On a tracked robot, this gear on a motor's output shaft climbs round a fixed steel sector and so tilts one track section. The sector belongs to a 119-tooth spur wheel of module 1.5 with a 20° pressure angle, and the axes are 102 mm apart. Measured from the motor's flange, the sector's face runs from 8 to 28 mm, the motor bracket ends at 7 mm and a wall begins at 29 mm. The shaft is 12 mm, with a 4 mm key from 8 to 28 mm whose top stands 7.6 mm from the axis. The sector's torque is 200 Nm, with peaks of 280 Nm, in both directions and at a slow 15°/s. Ten are needed a year.

The 102 mm centre distance leaves 17 teeth, about the fewest that a 20° hob cuts without undercutting them. I use the full 20 mm of face, which leaves 1 mm to bracket and wall.

200 Nm on the sector's 89.25 mm radius is 2.24 kN at the tooth. The contact stress comes to about 1,060 MPa, too much for a merely tempered steel, so I take 16MnCr5 and case-harden it. Bending at the peak, 3.14 kN/(20 × 1.5 × 0.30), is about 350 MPa, which a hardened tooth carries.

The blank is a plain cylinder 28.5 mm across, turned, broached and hobbed. Hardening moves the bore, so it is ground to 12 mm afterwards. The keyway reaches 7.8 mm from the axis and leaves about 2.8 mm of steel from its corner to the root circle. There is no room for a hub with a set screw; retaining compound in the bore stops the pinion from creeping along the shaft.

The model, in CadQuery:

```python
"""Pitch pinion. Case-hardened; the keyway lies under a tooth. z = 0 lies 8 mm from the motor's flange, and z points to the wall."""

import math
import cadquery as cq

MOTOR_SHAFT = 12
MOTOR_KEY = 4
MOTOR_KEYWAY = 7.8
MODULE, BACKLASH, PITCH_PINION_TEETH, PITCH_FACE = 1.5, 0.1, 17, 20
EDGE = 0.5


def polar(r, angle):
    return r * math.cos(math.radians(angle)), r * math.sin(math.radians(angle))


def tooth_gap(module, teeth, backlash, length):
    """One gap between involute teeth of 20 degrees, on +x."""
    pitch_r, pressure = module * teeth / 2, math.radians(20)
    base, root, top = pitch_r * math.cos(pressure), pitch_r - 1.25 * module, pitch_r + 1.3 * module

    def involute(r):
        a = math.acos(min(base / r, 1))
        return math.tan(a) - a

    def half(r):
        return math.degrees(math.pi / 2 / teeth + backlash / 2 / pitch_r + involute(r) - involute(pitch_r))

    low = max(base, root + 0.2 * module)
    flanks = [[polar(r, s * half(r)) for r in (low, (low + top) / 2, top)] for s in (-1, 1)]
    feet = [polar(root, s * (half(low) - math.degrees(0.12 * module / root))) for s in (-1, 1)]
    return (
        cq.Workplane("XY")
        .moveTo(*feet[0])
        .lineTo(*flanks[0][0])
        .threePointArc(flanks[0][1], flanks[0][2])
        .lineTo(*flanks[1][2])
        .threePointArc(flanks[1][1], flanks[1][0])
        .lineTo(*feet[1])
        .close()
        .extrude(length)
    )


pinion = (
    cq.Workplane("XY")
    .circle(MODULE * (PITCH_PINION_TEETH + 2) / 2)
    .circle(MOTOR_SHAFT / 2)
    .extrude(PITCH_FACE)
    .faces("|Z")
    .edges()
    .chamfer(EDGE)
)

# Tooth 0 stands on +x
gap = tooth_gap(MODULE, PITCH_PINION_TEETH, BACKLASH, PITCH_FACE)
for k in range(PITCH_PINION_TEETH):
    pinion = pinion.cut(gap.rotate((0, 0, 0), (0, 0, 1), (k + 0.5) * 360 / PITCH_PINION_TEETH))

# A broached keyway on the +x side of the bore
keyway = cq.Workplane("XY").box(MOTOR_KEYWAY, MOTOR_KEY, PITCH_FACE, centered=(False, True, False))

result = pinion.cut(keyway)
```
